- Top plate of a survey drone's body; carries electronics, mast and battery latch.
- Datum: rotor centre; x starboard, y nose, mm.
- Body half-widths: 58 at y -435, 79 at ±127, 150 at ±56, 55 at 375; nose bracket ends at 409. Overhang up to 20.
- M3 screws: (±55,±151), (±55,240), (±46,321), (±56,-256), (±50,-400), (±137,±45), (±14,347), (±14,388), (±55,-364), (±52,-337).
- M4: (±72.5,±55), (±88.5,±55).
- 10 mm screw heads pass at (±110,±40).
- M3 threads: (±124.5,±24), (±51,185), (±40,288), (±64.5,±11), (±64.5,±31), (±25.5,-88), (-17,156.5), (-17,219.5), (16,157), (16,179), (16,186.5), (16,237.5); standoffs (±40,±40).
- Grommets: 13 mm at (±88,±10), (-16,280); 10 mm at (-2,250), (16,250). Mast lead bush 11 mm at (0,358).
- Latch collar, 7 mm, passes at (0,-345).
- Cover spans y -137 to 138. Its fan air must leave over the battery, behind; fan drips fall at (0,-119).
- Rain; 40 yearly.

The deck is one laser-cut sheet of 1.5 mm 6061, 843 x 306 mm and painted white. It weighs about 0.6 kg before its holes. Carbon plate would save some 0.25 kg, but clinch nuts need a metal that flows round them, and this plate holds over twenty.

Two windows under the cover pass the fan's air down to the battery. It leaves through thirteen slots at 45° in the tail, 9 mm wide and 24.5 mm apart along the body. The tenth slot falls on the latch pin and clears its 7 mm collar by 1 mm a side, so the latch needs no hole of its own.

Four 14 x 5 mm slots along each slanted edge drain the rain that runs off the cover, and a 30 x 5 mm slot takes the fan's drips. The 11 mm holes over the arm pivots let their screws be drawn without lifting the deck.

CAD program (build123d, mm):

```python
"""Deck."""

from math import hypot
from build123d import *

M3_CLEAR = 3.4
M4_CLEAR = 4.5
CLINCH_HOLE = 4.2
DECK_T = 1.5
DECK_EDGE = [(52, -434), (62, -420), (81, -127), (153, -56), (153, 56), (81, 127), (58, 388), (42, 409)]
LOUVRE_W, LOUVRE_PITCH, LOUVRE_COUNT, LOUVRE_FIRST = 9, 24.5, 13, -124.5  # slots at 45 degrees; the first, drawn on, would cross x = 0 here
LOUVRE_X, LOUVRE_FRONT, LOUVRE_REAR = 35, -143, -402
DRAIN_L, DRAIN_W, DRAIN_PITCH, DRAIN_MID = 14, 5, 28, (87, 94)
LEAD_HOLE, MAIN_HOLES, SIGNAL_HOLE = (88, 10), [(-2, 250), (16, 250)], (-16, 280)  # motor, battery and signal leads pass the deck here
LEAD_HOLE_D, GROMMET, MAIN_GROMMET = 11, (13, 9.5), (10, 6.4)  # a grommet: its hole and its bore
AIR_WINDOWS = [(0, -48, 56, 18), (0, 82, 56, 40)]  # x, y, width, length; cooling air leaves over the battery
FAN_DRAIN = (0, -119, 30, 5)  # what the fan's baffle catches runs off here
NOSE_DECK_SCREWS = [(55, 151), (55, 240), (46, 321)]
TAIL_DECK_SCREWS = [(55, -151), (56, -256), (50, -400)]
WING_DECK_SCREW = (137, 45)
PIVOT_X = 110
PIVOT_Y = 40
CORNERS = [(-1, 1), (1, 1), (1, -1), (-1, -1)]  # front left, front right, rear right, rear left
COLUMN_SCREWS = [(72.5, 55), (88.5, 55)]
COVER_TABS = [(124.5, -24), (124.5, 24)]
NOSE_TABS = [(51, 185), (40, 288)]
MAST_Y = 358
MAST_SCREWS = [(14, 347), (14, 388)]
LATCH_FEET = (55, -364)
LATCH_WHEELS = (52, -337)
STACK_HOLE = 40
ESC_AT = (39, 21)
ESC_SCREW = (25.5, 10)
MODEM_AT = (-17, 188)
MODEM_SCREW = 31.5
ENCODER_AT = (16, 212)
ENCODER_SCREW = 25.5
SENSOR_AT = (16, 168)
SENSOR_SCREW = 11
RECEIVER_AT = (0, -88)
RECEIVER_SCREW = 25.5
CUT = Mode.SUBTRACT


def both(points):
    """Points on the starboard side, and their mirror images."""
    return [(side * x, *rest) for x, *rest in points for side in (-1, 1)]


def four(x, y):
    return [(sx * x, sy * y) for sx, sy in CORNERS]


def about_y(half):
    """A closed outline from its starboard half."""
    return [*half, *[(-x, y) for x, y in reversed(half)]]


def about_x(half):
    return [*half, *[(x, -y) for x, y in reversed(half)]]


def polygon(points, plane=Plane.XY, inset=0):
    with BuildSketch(plane) as sketch:
        with BuildLine():
            Polyline(*points, close=True)
        make_face()
        if inset:
            offset(amount=-inset, kind=Kind.INTERSECTION)
    return sketch.sketch


def windows(rows, radius=6):
    for x, y, width, length in rows:
        with Locations((x, y)):
            RectangleRounded(width, length, radius, mode=CUT)


def circles(points, d, mode=CUT):
    with Locations(*points):
        Circle(d / 2, mode=mode)


DECK_SCREWS = both([*NOSE_DECK_SCREWS, *TAIL_DECK_SCREWS]) + four(*WING_DECK_SCREW)
COLUMN_HOLES = [p for x, y in COLUMN_SCREWS for p in four(x, y)]
UNIT_SCREWS = [
    *[p for x, y in about_x([ESC_SCREW]) for p in four(ESC_AT[0] + x, ESC_AT[1] + y)],
    *[(x, y + end * dy) for (x, y), dy in ((MODEM_AT, MODEM_SCREW), (ENCODER_AT, ENCODER_SCREW), (SENSOR_AT, SENSOR_SCREW)) for end in (-1, 1)],
    *[(RECEIVER_AT[0] + dx, RECEIVER_AT[1]) for dx in (-RECEIVER_SCREW, RECEIVER_SCREW)],
]
CLINCH_NUTS = both([*COVER_TABS, *NOSE_TABS]) + UNIT_SCREWS


def louvres():
    """Both ends of each slanted slot in the tail deck."""
    ends = []
    for k in range(LOUVRE_COUNT):
        y = LOUVRE_FIRST - k * LOUVRE_PITCH
        left, right = max(-LOUVRE_X, LOUVRE_REAR - y), min(LOUVRE_X, LOUVRE_FRONT - y)
        ends.append(((left, y + left), (right, y + right)))
    return ends


with BuildPart() as part:
    with BuildSketch():
        add(polygon(about_y(DECK_EDGE)))
        fillet(vertices(), 3)
        for (x0, y0), (x1, y1) in louvres():
            with Locations(((x0 + x1) / 2, (y0 + y1) / 2)):
                SlotCenterToCenter(hypot(x1 - x0, y1 - y0), LOUVRE_W, rotation=45, mode=CUT)
        for (sx, sy), middle in zip(CORNERS, four(*DRAIN_MID)):
            with Locations(Location(middle, -45 * sx * sy)):
                with GridLocations(DRAIN_PITCH, 0, 4, 1):
                    SlotOverall(DRAIN_L, DRAIN_W, mode=CUT)
        windows(AIR_WINDOWS)
        windows([FAN_DRAIN], 2)
        circles([*four(*LEAD_HOLE), SIGNAL_HOLE], GROMMET[0])
        circles(MAIN_HOLES, MAIN_GROMMET[0])
        circles([(0, MAST_Y)], LEAD_HOLE_D)
        circles(four(PIVOT_X, PIVOT_Y), LEAD_HOLE_D)  # the pivot screws come out here
        circles(DECK_SCREWS + both([LATCH_FEET, LATCH_WHEELS, *MAST_SCREWS]), M3_CLEAR)
        circles(COLUMN_HOLES, M4_CLEAR)
        circles(CLINCH_NUTS + four(STACK_HOLE, STACK_HOLE), CLINCH_HOLE)
    extrude(amount=DECK_T)

result = part.part
```
